Four of these hold two 10 mm rails under a drone's belly plate; the rails carry its battery and camera. The rail's axis runs parallel to the plate, 13 mm off it. A rubber grommet 6 mm long grips the rail and needs an 11.8 mm hole, 4 mm through, with room for a 13.2 mm lip 1 mm thick at each end. The plate is 1.6 mm thick and offers a 4.2 mm hole over the rail's axis with 2.7 mm holes 6.5 mm to either side across the rail; its edge is 10 mm from the middle hole on one side. With the battery slid fully out at 3 g, one hanger is pulled from the plate with about 9 N. It sees outdoor use and motor vibration. Yearly need: 80,000.

The pull is small, so the grommet and the screws set the sizes. PA6-GF30 is injection moulded along the eye's axis, with one slide for everything in the foot.

The eye is 11.8 mm with a 2.5 mm wall, recessed at both faces for the grommet's lips. The body is 6 mm thick, so the lips finish flush. The foot is 19.6 mm wide, which stays inside the plate's edge and leaves about 2 mm of nylon outside each screw.

A 4 mm spigot, 1.4 mm high, drops into the plate's middle hole and locates the hanger; it ends short of the plate's far face. It is cored at 2.2 mm, which thins the lump of nylon between the eye and the plate. The two pilot holes are 2.1 mm and 7 mm deep, for 2.5 × 8 mm thread-forming screws that lock themselves against vibration.

The part in CadQuery (millimetres):

```python
"""Hanger, drawn upside down: +z points away from the plate. An eye on a foot; the foot stands on z = 0 and the eye looks along y."""

import math

import cadquery as cq

SIDES = (1, -1)  # the eye's two faces, towards +y and -y
BOARD_T = 1.6
DRAFT = 1.0
LEAD_IN = 0.4
PIN_LEAD_IN = 0.3
SCREW_HOLE = 2.7
PILOT_D = 2.1
PILOT_RUN_ON = 0.6
FORMING_SCREW_L = 8
RAIL_H = 13.0
HANGER_T = 6.0
HANGER_FOOT_W = 19.6
HANGER_R = 8.4
HANGER_EYE = 11.8
HANGER_KNEE, HANGER_SHOULDER = (9.5, 9.0), 14  # where the flank bends in, and the angle at which it meets the eye
HANGER_SCREW_X, HANGER_PILOT_L = 6.5, FORMING_SCREW_L - BOARD_T + PILOT_RUN_ON
SPIGOT_D = 4.0
SPIGOT_H = 1.4
SPIGOT_CORE_D = 2.2
SPIGOT_CORE_Z = 5.5
GROMMET_LIP_D = 13.2
GROMMET_LIP_T = 1.0


def pilot_hole(depth):
    """From z = 0 downward, with a lead-in."""
    return (
        cq.Workplane("XZ")
        .polyline([(0, -depth), (PILOT_D / 2, -depth), (PILOT_D / 2, -LEAD_IN), (SCREW_HOLE / 2, 0), (0, 0)])
        .close()
        .revolve(360, (0, 0, 0), (0, 1, 0))
    )


shoulder_x = HANGER_R * math.cos(math.radians(HANGER_SHOULDER))
shoulder_z = RAIL_H + HANGER_R * math.sin(math.radians(HANGER_SHOULDER))

hanger = (
    cq.Workplane("XZ")
    .moveTo(shoulder_x, shoulder_z)
    .threePointArc((0, RAIL_H + HANGER_R), (-shoulder_x, shoulder_z))
    .lineTo(-HANGER_KNEE[0], HANGER_KNEE[1])
    .lineTo(-HANGER_FOOT_W / 2, -1)
    .lineTo(HANGER_FOOT_W / 2, -1)
    .lineTo(*HANGER_KNEE)
    .close()
    .extrude(HANGER_T / 2, both=True, taper=DRAFT)
)
eye = (
    cq.Workplane("XZ", origin=(0, 0, RAIL_H))
    .circle(HANGER_EYE / 2)
    .extrude(HANGER_T / 2, both=True, taper=-DRAFT)
)
hanger = hanger.cut(eye)

# A flat foot, and a seat for each lip of the grommet
below = cq.Workplane("XY").box(2 * HANGER_FOOT_W, 2 * HANGER_T, 2, centered=(True, True, False))
hanger = hanger.cut(below.translate((0, 0, -2)))
for side in SIDES:
    seat = (
        cq.Workplane("XZ", origin=(0, side * HANGER_T / 2, RAIL_H))
        .circle(GROMMET_LIP_D / 2)
        .extrude(side * GROMMET_LIP_T)
    )
    hanger = hanger.cut(seat)

spigot_end = cq.Workplane("XY", origin=(0, 0, -SPIGOT_H))
spigot = spigot_end.circle(SPIGOT_D / 2).extrude(SPIGOT_H + 1).faces("<Z").chamfer(PIN_LEAD_IN)
core = (
    cq.Workplane("XY", origin=(0, 0, -SPIGOT_H))
    .circle(SPIGOT_CORE_D / 2)
    .extrude(SPIGOT_H + SPIGOT_CORE_Z)
)
hanger = hanger.union(spigot).cut(core)

pilot = pilot_hole(HANGER_PILOT_L).rotate((0, 0, 0), (0, 1, 0), 180)
for s in (1, -1):
    hanger = hanger.cut(pilot.translate((s * HANGER_SCREW_X, 0, 0)))

result = hanger
```
